Six leads, four of 1.3 mm and two of 1 mm, leave a motor's winding room through a window in a cast aluminium wall, and this piece must keep them off its edges. Depths count from the wall's outer face. The window is 4 mm wide all the way. Its length is 20.9 mm at that face, narrows to a waist of 19.2 mm at a depth of about 1.5 mm, and widens again further in; the wall is 8.5 mm thick in the middle and about 1 mm more towards the window's ends. The outer face is the floor of a pocket some 15.5 mm high. It is flat but for one end of the window, where from 8.3 mm off the window's middle it curves up into the pocket's side with a radius of about 3 mm. The two thin leads pass side by side across the window's width. The piece goes in by hand from the outer face and must stay put while the leads are drawn through. The robot shakes it, and the wall reaches 115 °C. One motor takes one, so 20,000 are needed a year.

Silicone bears 115 °C and gives enough to be pushed through the waist by hand, so the grommet is moulded in one piece and needs no fastener.

Its sleeve is 19.4 by 4.2 mm, 0.2 mm over the waist and the window's width, so it sits without rattling. It reaches 8.5 mm deep, which lines the wall in the middle. Towards the ends about 1 mm of wall lies beyond it, and there the sleeve's own thickness holds the leads off the edge. A collar 1 mm thick stands 0.8 mm out, but only 0.3 mm at the sleeve's corners, and stops it at the outer face. Its ends are fully rounded, to 2.9 mm: with corners of 1 mm, the two at the pocket's side would run into the curve there by up to about 1 mm, and be bent up instead of lying flat. The round end still runs into it by less than 0.5 mm, at a sliver of soft rim that gives. At each end a barb stands 0.6 mm proud and begins 1.5 mm down, just behind the waist; its long slope faces inward, to ease it in.

With walls of 1 mm the opening is 17.4 by 2.2 mm at the collar, and draft narrows it to 2.0 mm at the inner end. In place, the window squeezes the sleeve to 4 mm, which leaves about 2.0 mm all the way. The two 1 mm leads just fit side by side across it, without play. The barbs are small enough to strip out of the mould without slides.

CAD program (CadQuery, mm):

```python
"""Lead grommet."""

import cadquery as cq

WINDOW_W = 4
GROMMET_W, GROMMET_L, GROMMET_WALL, GROMMET_LIP, GROMMET_PRESS = 19.2, 8.5, 1, 0.8, 0.2  # lines the window
GROMMET_BARB, GROMMET_BARB_Z, GROMMET_BARB_L = 0.6, -1.5, 3  # one at each end, behind the window's waist


def oblong(width, height, radius):
    return cq.Sketch().rect(width, height).vertices().fillet(radius).reset()


width, height, radius = GROMMET_W + GROMMET_PRESS, WINDOW_W + GROMMET_PRESS, GROMMET_WALL

collar = (
    cq.Workplane("XY")
    .slot2D(width + 2 * GROMMET_LIP, height + 2 * GROMMET_LIP)  # with round ends the collar runs less than 0.5 into the curve at the pocket's side
    .extrude(GROMMET_WALL)
)
sleeve = cq.Workplane("XY").placeSketch(oblong(width, height, radius)).extrude(-GROMMET_L, taper=0.6)

barb = [(width / 2 - 0.1, GROMMET_BARB_Z), (width / 2 + GROMMET_BARB, GROMMET_BARB_Z - GROMMET_BARB), (width / 2 - 0.1, GROMMET_BARB_Z - GROMMET_BARB_L)]
barbs = (
    cq.Workplane("XZ")
    .polyline([*barb, *[(-x, z) for x, z in reversed(barb)]])
    .close()
    .extrude(height / 2 - radius - 0.1, both=True)
)

bore = (
    cq.Workplane("XY", origin=(0, 0, GROMMET_WALL))
    .placeSketch(oblong(width - 2 * GROMMET_WALL, height - 2 * GROMMET_WALL, 0.6))
    .extrude(-GROMMET_L - GROMMET_WALL, taper=0.6)
)

result = collar.union(sleeve).union(barbs).cut(bore)
```
